A 10 mm polycarbonate window is bolted over the coolant pocket of a cold plate. Design what presses it down along the rim and along the L-shaped divider between the two passes, without hiding any coolant.

The middle of the rim's bolt lines is the datum, in mm. Outline: x -208 to 203, y -146 to 142, plus a tab x -182.5 to -117.5 out to y -161. Coolant begins 10.5 from each bolt line. M5 bolts, rim: x ±187.5, y ±132.5, pitch 25 and 26.5, corners (±182, ±127), front pair x -158 and -142. Divider: up x -150, round a bend of radius 18.75, along y 13.25 to x 137.5, pitch 26.5 and then 25.

Each bolt pulls 2 kN through a spring washer that bears between 8.6 and 10 diameter. Coolant at 2.1 bar lifts the divider line with 14 N/mm. Bolt length leaves 6 of height. 30 a year; splashes of glycol.

The divider joins the front rim, so rim and divider are clamped by one piece: a frame with an L-shaped arm. Its inner edges follow the coolant's edge, 10.5 mm from the bolt lines, which makes the arm 21 wide and hides nothing. At the front left corner the opening is cut slightly wider, with a radius of 5.

I choose 304 stainless sheet, 4 mm thick, laser cut, chamfered and passivated. It stands up to glycol, and thirty a year do not pay for a tool.

The coolant lifts the arm with at most 14 x 26.5 = 371 N per bolt, well under the 2 kN that each bolt pulls, so the tightening sets the bending. Spread evenly over the longest pitch, it bends the arm at a bolt with 2,000 x 26.5 / 12 = 4,420 N mm. Across a hole, 15.2 mm of width remain, with a section modulus of 15.2 x 4² / 6 = 40.5 mm³, so the stress is 109 MPa, about half the yield of 304. The bolt's 2 kN, spread over 25 x 21 mm of window less its hole, is about 4 MPa, low enough for polycarbonate.

Holes are 5.8 mm: free on an M5 bolt, and well inside the ring where the washer bears.

The model, in CadQuery:

```python
"""Frame."""

import math
import cadquery as cq

PITCH_X, PITCH_Y = 25, 26.5
RIM_X, RIM_Y = 7.5 * PITCH_X, 5 * PITCH_Y
BEND_R = 0.75 * PITCH_X  # of the bolt line, at the corners and in the arm
ARM_X, ARM_Y = -6 * PITCH_X, 0.5 * PITCH_Y
ROW_START, ROW_END = -4.5 * PITCH_X, 5.5 * PITCH_X
FOOT_BOLT = 8  # either side of the arm, between the port passages
LEFT, RIGHT, FRONT, BACK = -208, 203, -146, 142
CORNER_R = 1
TAB_W, TAB_Y, TAB_R = 65, -161, 6.5
CLAMP_T = 4
CLAMP_HOLE = 5.8
LAND = 10.5  # from a bolt line to the coolant
CHANNEL_R = 5  # at the foot of the inlet channel
POCKET_R = BEND_R - LAND


def row(first, last, pitch):
    return [first + i * pitch for i in range(round((last - first) / pitch) + 1)]


CORNER_IN = round(BEND_R * (1 - math.cos(math.radians(45))), 1)
SIDE_ROWS = row(PITCH_Y - RIM_Y, RIM_Y - PITCH_Y, PITCH_Y)
BAR_COLUMNS = row(ROW_START, ROW_END, PITCH_X)
RIM_BOLTS = (
    [(x, RIM_Y) for x in row(PITCH_X - RIM_X, RIM_X - PITCH_X, PITCH_X)]
    + [(x, -RIM_Y) for x in [ARM_X - FOOT_BOLT, ARM_X + FOOT_BOLT, *row(ROW_START, RIM_X - PITCH_X, PITCH_X)]]
    + [(x, y) for x in (-RIM_X, RIM_X) for y in SIDE_ROWS]
    + [(i * (RIM_X - CORNER_IN), j * (RIM_Y - CORNER_IN)) for i in (-1, 1) for j in (-1, 1)]
)
ARM_BOLTS = ([(ARM_X, y) for y in [*SIDE_ROWS[:4], ARM_Y - BEND_R]]
             + [(x, ARM_Y) for x in [ARM_X + BEND_R, *BAR_COLUMNS]])


def rounded_path(points, radii):
    """An open path with its square inner corners rounded, one radius for each."""
    path = cq.Workplane("XY").moveTo(*points[0])
    corners = [cq.Vector(*p) for p in points]
    for before, corner, after, r in zip(corners, corners[1:], corners[2:], radii):
        arc_start = corner + (before - corner).normalized() * r
        arc_end = corner + (after - corner).normalized() * r
        path = (
            path.lineTo(arc_start.x, arc_start.y)
            .tangentArcPoint((arc_end.x, arc_end.y), relative=False)
        )
    return path.lineTo(*points[-1])


def outline():
    """The plate with its port tab."""
    tab_left, tab_right = ARM_X - TAB_W / 2, ARM_X + TAB_W / 2
    return rounded_path(
        [(LEFT, 0), (LEFT, FRONT), (tab_left, FRONT), (tab_left, TAB_Y), (tab_right, TAB_Y),
         (tab_right, FRONT), (RIGHT, FRONT), (RIGHT, BACK), (LEFT, BACK), (LEFT, 0)],
        [CORNER_R, TAB_R, CORNER_R, CORNER_R, TAB_R, CORNER_R, CORNER_R, CORNER_R],
    ).close()


def opening():
    """A rounded rectangle less the L-shaped divider, LAND inside the bolt lines."""
    x, y = RIM_X - LAND, RIM_Y - LAND
    return (
        rounded_path(
            [(ROW_END, ARM_Y + LAND), (ARM_X - LAND, ARM_Y + LAND), (ARM_X - LAND, -y), (-x, -y),
             (-x, y), (x, y), (x, -y), (ARM_X + LAND, -y), (ARM_X + LAND, ARM_Y - LAND),
             (ROW_END, ARM_Y - LAND)],
            [BEND_R + LAND, CHANNEL_R, CHANNEL_R] + [POCKET_R] * 5,
        )
        .threePointArc((ROW_END + LAND, ARM_Y), (ROW_END, ARM_Y + LAND))
        .close()
    )


holes = ARM_BOLTS + RIM_BOLTS
hole_d = CLAMP_HOLE
thickness = CLAMP_T

result = (
    outline().extrude(thickness)
    .cut(opening().extrude(thickness))
    .cut(cq.Workplane("XY").pushPoints(holes).circle(hole_d / 2).extrude(thickness))
)
```
